- Job: the fixed stop against which a rubber track is tensioned. Two nuts on a threaded rod push on it and drive the idler wheel forward.
- It stands on the flat, upright side of a 4 mm steel track beam.
- The M10 rod runs along the beam, 15 mm off its face. It comes from the front and ends 41 mm behind the nuts' bearing plane, or 60 mm with the idler fully back.
- The bearing plane faces forward, 67 mm behind the idler's axle. The nuts are 16 mm across flats.
- Load: up to 1.6 kN rearward along the rod, when the machine reverses hard.
- Nothing may stand more than 30 mm off the beam's face.
- Mud and water all year.
- Needed: 1,200 a year.

The rod pushes 15 mm above the foot, so 1.6 kN makes 24 N m there. A flat tab 36 mm wide and 3 mm thick has a section modulus of only 54 mm³ and would see 444 MPa, far over the yield of S235.

Folded to a U, the same 3 mm sheet is strong enough. Its two legs run 30 mm back along the beam: 24,000 / (2 x 3 x 30² / 6) = 27 MPa at the foot. The U is open behind, so the rod runs out between the legs.

The web is 36 mm wide, which leaves 30 mm inside for the rod and a flat seat for the nut in front. An 11 mm hole lets the rod find its line. The lug is 27 mm high, inside the 30 mm allowed, and the legs' rear top corners are sloped off. It is laser-cut, folded twice and welded to the beam along its foot.

CAD program (build123d, mm):

```python
"""Tension lug. Stands on the beam's leg at z = 0; the nuts bear on its face x = 0."""

from build123d import *

UP = (0, 0, 1)
AHEAD = (1, 0, 0)
CLEAR = {4: 4.5, 5: 5.5, 6: 6.6, 8: 9, 10: 11, 12: 13}
PLATE = 3
LUG_W = 36
LUG_L = 30
LUG_H = 27
STUD_OUT = 15


def at(point, axis, x=None):
    """A place whose Z runs along axis."""
    return Plane(origin=point, z_dir=axis, x_dir=x or (UP if abs(axis[0]) > 0.9 else AHEAD)).location


def folded(plane, points, t, radius=None):
    """The section of folded sheet along its middle line; the inner radius is one thickness."""
    with BuildSketch(plane) as section:
        with BuildLine():
            FilletPolyline(*points, radius=(radius or t) + t / 2)
        trace(line_width=t)
    return section.sketch


half = (LUG_W - PLATE) / 2
with BuildPart() as lug:
    extrude(folded(Plane.XY, [(-LUG_L, -half), (-PLATE / 2, -half), (-PLATE / 2, half), (-LUG_L, half)], PLATE), LUG_H)
    with BuildSketch(Plane.XZ):
        Polygon((-LUG_L, 12), (-14, LUG_H), (-LUG_L, LUG_H), align=None)
    extrude(amount=LUG_W, both=True, mode=Mode.SUBTRACT)
    with Locations(at((0, 0, STUD_OUT), AHEAD)):
        Hole(CLEAR[10] / 2, PLATE)

result = lug.part
```
